This ring turns a robot's arm. It sits on a slewing bearing, is driven by a ring gear inside it and carries the arm's foot plate.

Datum: turret axis, lower face of the bearing, z up, mm.
- Bearing outer ring: 76 diameter, z 0 to 8; its abutment may reach in to 71. It must be clamped at any tolerance.
- Clamp plate below, top face at z 0: eight M4 on 84, first at 22.5°.
- Ring gear, z 10.5 to 23, in a tolerance ring that needs a 78 bore.
- Foot plate, underside at z 24.5: spigot 78 × 1, eight M4 on 86.5 at ±16° and ±34° from the x axis, and opposite.
- Torque up to 130 N m, where the gear slips; tilting moment 67 N m.
- A fixed bar stands 54.7 from the axis.
- Quantity: two a year.

Bearing, gear and foot plate are round and share one axis, so the table is turned from 6061 tube, with one seat bored from each end.

The lower seat is 7.8 mm deep for an 8 mm bearing. The ring therefore stands 0.2 mm proud, and the clamp plate presses on it and not on the table. A 71 mm shoulder, 2.5 mm long, backs the bearing. Above it a 78 mm bore, 14 mm deep, takes the tolerance ring and gear and then centres the foot plate's spigot.

The outside is 95 mm. That leaves 8.5 mm of wall beside the gear, enough for M4 threads with 2.25 mm on each side, and clears the fixed bar by 7 mm. At 130 N m each of the eight upper screws would see 130 / (8 × 0.04325) = 376 N, which their clamping carries.

A groove 1 mm wide and 0.5 mm deep runs round the rim.

CAD program (build123d, mm):

```python
"""Turret table. Turns on the slewing bearing's outer ring. A tolerance ring holds the ring gear in it, so that a blow on the arm spares the teeth.
z = 0 is the table's own lower face, 0.2 above the bearing's."""

import math
from build123d import *

Z = Vector(0, 0, 1)


def sin(degrees):
    return math.sin(math.radians(degrees))


def cos(degrees):
    return math.cos(math.radians(degrees))


def circle_of(d, count, first=0):
    return [(d / 2 * cos(first + k * 360 / count), d / 2 * sin(first + k * 360 / count)) for k in range(count)]


PITCH = {2: 0.4, 2.5: 0.45, 3: 0.5, 4: 0.7, 5: 0.8, 6: 1, 8: 1.25}  # ISO metric coarse
LEAD_IN = 0.5  # chamfer on shaft ends, spigots and bores
SLIDE = 0.02  # of a bearing's inner ring that no press sleeve reaches: it is pushed on by hand (g6)
TIGHT = 0.01  # of a bearing's ring in its housing (N6), or on a journal at a shaft's end (k5)
RING_T = 12.5
DRUM_GAP = 0.5
STAGE_BORE = 78
TURRET_Z = 304
TURRET_T = 10
SLEW_BORE, SLEW_D, SLEW_H, SLEW_SHOULDERS = 60, 76, 8, (65, 71)  # slim crossed roller bearing
TABLE_D, CLAMP_T, CLAMP_GAP, CLAMP_SCREWS = 95, 3, 0.2, circle_of(84, 8, 22.5)  # each ring stands a little proud of its seat, so that it is clamped
TURRET_FLOOR = TURRET_Z + TURRET_T - 1
SLEW_Z = TURRET_FLOOR + DRUM_GAP + CLAMP_T
TURRET_CARRIER = [(SLEW_BORE - SLIDE, SLEW_Z + SLEW_H - TURRET_FLOOR - CLAMP_GAP), (SLEW_SHOULDERS[0], 2)]
TURRET_MESH_Z = SLEW_Z + SLEW_H + TURRET_CARRIER[1][1] + DRUM_GAP
FOOT_SPIGOT = 1
FOOT_SCREWS = [p for angle in (-34, -16, 16, 34) for p in circle_of((TABLE_D + STAGE_BORE) / 2, 2, angle)]  # beside the shoulder's gearbox
TABLE_TOP = TURRET_MESH_Z + RING_T + DRUM_GAP + FOOT_SPIGOT
TABLE_BORE = [(SLEW_D - TIGHT, SLEW_H - CLAMP_GAP), (SLEW_SHOULDERS[1], TURRET_MESH_Z - SLEW_Z - SLEW_H), (STAGE_BORE, TABLE_TOP - TURRET_MESH_Z)]
TABLE_H, TABLE_SEAM = TABLE_TOP - SLEW_Z - CLAMP_GAP, 12


def spun(points, origin=(0, 0, 0), axis=Z):
    """The solid of an outline of (diameter, height) turned about an axis."""
    solid = Solid.revolve(Face(Wire.make_polygon([(d / 2, 0, z) for d, z in points])), 360, Axis.Z)
    return solid.moved(Location(Plane(origin, z_dir=axis)) if axis != Z else Location(origin))


def contour(steps, inside=False):
    """(diameter, height) along steps of (diameter, length), with a lead-in on every edge that stands out."""
    points, z, out = [], 0, -1 if inside else 1
    for k, (d, length) in enumerate(steps):
        before, after = (steps[j][0] if 0 <= j < len(steps) else d - out * 9 for j in (k - 1, k + 1))
        lead = [LEAD_IN * (d > 0 and length > 1.2 and out * (d - other) > 1.5) for other in (before, after)]
        points += [(d - out * 2 * lead[0], z), (d, z + lead[0])] if lead[0] else [(d, z)]
        z += length
        points += [(d, z - lead[1]), (d - out * 2 * lead[1], z)] if lead[1] else [(d, z)]
    return points


def note(part, kind, **sizes):
    """Keeps a feature's sizes with the piece, as a drawing's hole table does."""
    part.__dict__.setdefault("table", []).append(dict(kind=kind, **sizes))


def done(part):
    piece = part.part
    piece.table = getattr(part, "table", [])
    return piece


def turned(part, outside, bore=None):
    length = sum(step[1] for step in outside)
    bore = [(bore, length)] if isinstance(bore, (int, float)) else bore
    add(spun(contour(outside) + (contour(bore, True)[::-1] if bore else [(0, length), (0, 0)])))
    note(part, "turned", outside=outside, bore=bore, length=length)


def groove(part, outer, d, low, width):
    add(spun([(d, low), (outer + 1, low), (outer + 1, low + width), (d, low + width)]), mode=Mode.SUBTRACT)
    note(part, "groove", d=d, outer=outer, z=low, width=width)


def at(points, z):
    return [Vector(p[0], p[1], z) for p in points]


def holes(part, points, way, d, depth, blind=False, sink=0, recess=None, tap=0, ream=False):
    """Holes from points along way. sink: a countersink's diameter; recess: a counterbore's diameter and depth."""
    core = round(tap - PITCH[tap], 2) if tap else d
    drilled = depth + (3 * PITCH[tap] if tap and blind else 0)
    mouth = [(sink, 0), (d, (sink - d) / 2)] if sink else [(recess[0], 0), recess, (d, recess[1])] if recess else [(d, 0)]
    floor = [(d, depth), *([(core, depth), (core, drilled)] if drilled > depth else []), (0, drilled + blind * core / 2 * math.tan(math.radians(20)))]
    add([spun([(0, 0), *mouth, *floor], Vector(p), way) for p in points], mode=Mode.SUBTRACT)
    note(part, "holes", points=[Vector(p) for p in points], way=way, d=d, core=core, depth=depth, drilled=drilled, blind=blind, sink=sink, recess=recess, tap=tap, ream=ream)


def tapped(part, points, way, m, depth, blind=True):
    holes(part, points, way, m, depth, blind, tap=m)


with BuildPart() as table:
    turned(table, [(TABLE_D, TABLE_H)], TABLE_BORE)
    groove(table, TABLE_D, TABLE_D - 1, TABLE_H - TABLE_SEAM - 1, 1)
    tapped(table, at(CLAMP_SCREWS, 0), Z, 4, 7)
    tapped(table, at(FOOT_SCREWS, TABLE_H), -Z, 4, 10)

result = done(table)
```
